The first section of a pool cleaner's suction hose has to be held up in the water, by at least 0.5 N of lift at one place along it. The hose is 46 mm over its ribs and 40.5 mm between them, with a rib every 6.4 mm; the gap between ribs is about 3 mm wide near their crests. The owner must be able to fit and move the float by hand with the hose connected at both ends, and it must not creep along the hose in use. It stays in chlorinated water and sun. We need 30,000 a year.

Because both hose ends are connected, a closed ring could not be fitted. This is an open ring of closed-cell foam, moulded in one piece and parted at its equator.

It is 80 mm across and 33 mm long. With a 92° opening it holds about 78 cm³, which gives roughly 0.77 N of lift less the foam's own small weight.

The bore is 45.4 mm, 0.6 mm under the hose's crests, so it grips lightly. The mouth is about 33 mm wide at the bore: foam and hose must give for it to snap over, and the remaining 268° holds it on.

A ridge 1.3 mm high runs round the middle of the bore. It is 3.2 mm wide at its root and narrows inward, so it drops between two ribs and stops the float from creeping. The outer edges are rounded.

CAD program (CadQuery, mm):

```python
"""Float. An open ring that clips over the hose; a ridge in its bore lies between two ribs."""

import math
import cadquery as cq

HOSE_OUT = 46
FLOAT_D = 80
FLOAT_L = 33
FLOAT_GAP = 92


def polar(r, degrees):
    return r * math.cos(math.radians(degrees)), r * math.sin(math.radians(degrees))


def gap(g):
    """The triangular outline of the opening, moved back by g."""
    x, y = polar(1.6 * r, FLOAT_GAP / 2)
    return [(-g, 0), (x - g, -y), (x - g, y)]


r, bore, half = FLOAT_D / 2, HOSE_OUT / 2 - 0.3, FLOAT_L / 2

ring = (
    cq.Workplane("XZ")
    .moveTo(bore + 1.5, -half)
    .lineTo(r - 5, -half)
    .spline(
        [(r - 2.4, 1 - half), (r - 1.2, 4 - half), (r, 0), (r - 1.2, half - 4), (r - 2.4, half - 1), (r - 5, half)],
        includeCurrent=True,
    )
    .lineTo(bore + 1.5, half)
    .lineTo(bore + 0.3, half - 1.2)
    .lineTo(bore, 1.6)
    .lineTo(bore - 1.2, 0.6)
    .lineTo(bore - 1.3, 0)
    .lineTo(bore - 1.2, -0.6)
    .lineTo(bore, -1.6)
    .lineTo(bore + 0.3, 1.2 - half)
    .close()
    .revolve(360, (0, 0, 0), (0, 1, 0))
)

opening = (
    cq.Workplane("XY", origin=(0, 0, -half - 1))
    .polyline(gap(0.5)).close()
    .workplane(offset=half + 1)
    .polyline(gap(0)).close()
    .workplane(offset=half + 1)
    .polyline(gap(0.5)).close()
    .loft(ruled=True)
)

result = ring.cut(opening)
```
